The palm of a prosthetic hand needs a soft, non-slip face, so that objects pressed into it by the fingers don't slide. Positions are x, z in mm from the hand's centre line and the top of its wrist ring.

- Lies on a flat printed palm face, about 82 mm wide near its top and 73 mm at z = 36, with a 1.6 mm wall.
- Hard bosses, 3.2 mm across and 0.7 mm high, at (-32, 68.5) and (26, 61.5). Each takes an M2 screw with a head 4 mm across and 1.6 mm high.
- Three 2.4 mm holes through the wall at (-19, 37.5), (-2, 37.5) and (13, 37.5), with metal close behind.
- Keep clear of the heel below z = 34, of the shell's upper edge (z = 75 on the thumb's side, 67 on the other), and of 4.2 mm screw seats at (-37.5, 44.3) and (37.8, 63).
- The thumb's upper lug overhangs the face from x = -33 to -18, up to z = 39, and is only 1.25 mm off it near (-22, 36). The bridge that ties it to the face reaches z = 37.5 from x = -30 to -27.6, and slopes down to 34.1 at x = -24.2.
- Four fingertips press with up to 28 N together.
- Objects pull mostly away from a point above the thumb's root, near (-29, 39).
- 25 a year, used indoors.

The pad must grip and stay put on a flat face, so it is a 1.8 mm sheet of silicone, pressed in a two-plate mould that parts at its back. Grooves run in arcs about (-29.5, 39.5), so the ribs lie across the main pull. They are 0.9 mm deep at a pitch of 3.45 mm and leave 0.9 mm of sheet below. They stop short of the upper edge and the screws, where the sheet stays whole.

In the lower corner by the thumb the lug leaves only 1.25 mm over the face, and a rib of 1.8 mm would run into it by about 0.5 mm. So the pad's front is cut back to leave 0.9 mm of sheet where x is below -17 and z below 40, which clears the lug by 0.35 mm. At x = -17 the cut ends in a groove, so it leaves no sliver of a rib.

Round each boss the pad has a 3.2 mm hole and a lip 0.85 mm thick. The screw's head seats on the boss at 0.7 mm, so it squeezes the lip by 0.15 mm and no more, however hard it is tightened. The head covers only 0.4 mm of lip all round, which is the pad's weak point.

The top of a head 1.6 mm high is at 0.7 + 1.6 = 2.3 mm, so it stands 0.5 mm proud of the pad, and a flat object meets bare steel first. The hand's designer, who chooses the screws, is therefore asked for M2 screws of the same length with thin heads, 4 mm across and at most 0.8 mm high. They fit the same pockets, and lie 0.3 mm below the pad's face.

Three studs hold the lower edge. They are 2.6 mm across for the 2.4 mm holes, and 1.3 mm long. Silicone keeps its volume, so in the holes they grow to 1.3 x (2.6 / 2.4)² = 1.53 mm and stay clear of the metal behind the 1.6 mm wall. Studs 1.5 mm long would grow to 1.76 mm and push on it.

CAD program (CadQuery, mm):

```python
"""Palm pad. Ribs in arcs about a point above the root of the thumb.
It is drawn lying flat: x and y here are x and z on the hand, and z = 0 is the palm's face."""

import cadquery as cq

WALL = 1.6
PAD_T, PAD_LIP, PAD_NIP = 1.8, 0.7, 0.15  # a screw's head squeezes the lip by the nip, and then stands on a boss of the shell
PAD_BOSS = 3.2
PAD_DIMPLE = (30.3, 60.6)
PAD_EDGE = [(-38.5, 72), (-21, 73), (-16, 74), (-3.5, 74), (1.5, 70.8), (16, 69.6), (21.5, 67), (35.5, 64.3), (28, 34.4), (-24, 34.4), (-30.5, 41), (-37.5, 48)]
PAD_CENTRE, PAD_PITCH, PAD_GROOVES = (-29.5, 39.5), 3.45, 16
PAD_SCREWS = [(-32, 68.5), (26, 61.5)]
PAD_STUDS, STUD_D = [(-19, 37.5), (-2, 37.5), (13, 37.5)], 2.4


def pad_grooves():
    grooves = cq.Workplane("XZ", origin=(*PAD_CENTRE, 0))
    for k in range(PAD_GROOVES):
        r = (k + 0.7) * PAD_PITCH
        grooves = grooves.polyline(
            [(r - 1.1, PAD_T + 0.2), (r - 0.3, PAD_T - 0.9), (r + 0.3, PAD_T - 0.9), (r + 1.1, PAD_T + 0.2)]
        ).close()
    return grooves.revolve(360, (0, 0, 0), (0, 1, 0))


# the arcs stop short of the upper edge and of the screws
ribbed = (
    cq.Workplane("XY")
    .polyline([(-42, 64.5), (-28, 64.5), (-26, 70), (-4, 71), (1, 68), (16, 66.5), (21.5, 63.5), (22.5, 58), (30, 55), (25, 30), (-42, 30)])
    .close()
    .extrude(PAD_T + 1)
)

pad = cq.Workplane("XY").polyline(PAD_EDGE).close().extrude(PAD_T).edges("|Z").fillet(1.5)
pad = pad.cut(pad_grooves().intersect(ribbed))

# the corner under the thumb's lug is thin
pad = pad.cut(
    cq.Workplane("XY", origin=(-17 - 15, 40 - 10, PAD_T - 0.9)).box(15, 10, PAD_T, centered=False)
)

# squeezed in their holes, they grow longer
pad = pad.union(
    cq.Workplane("XY").pushPoints(PAD_STUDS).circle(STUD_D / 2 + 0.1).extrude(-(WALL - 0.3))
)

pad = (
    pad.copyWorkplane(cq.Workplane("XY", origin=(0, 0, PAD_T)))
    .pushPoints(PAD_SCREWS)  # for thin heads, at most 0.8 high
    .cboreHole(PAD_BOSS, 2 * 2.1, PAD_T - PAD_LIP - PAD_NIP)
    .pushPoints([PAD_DIMPLE])
    .hole(2, 0.6)
)

result = pad
```
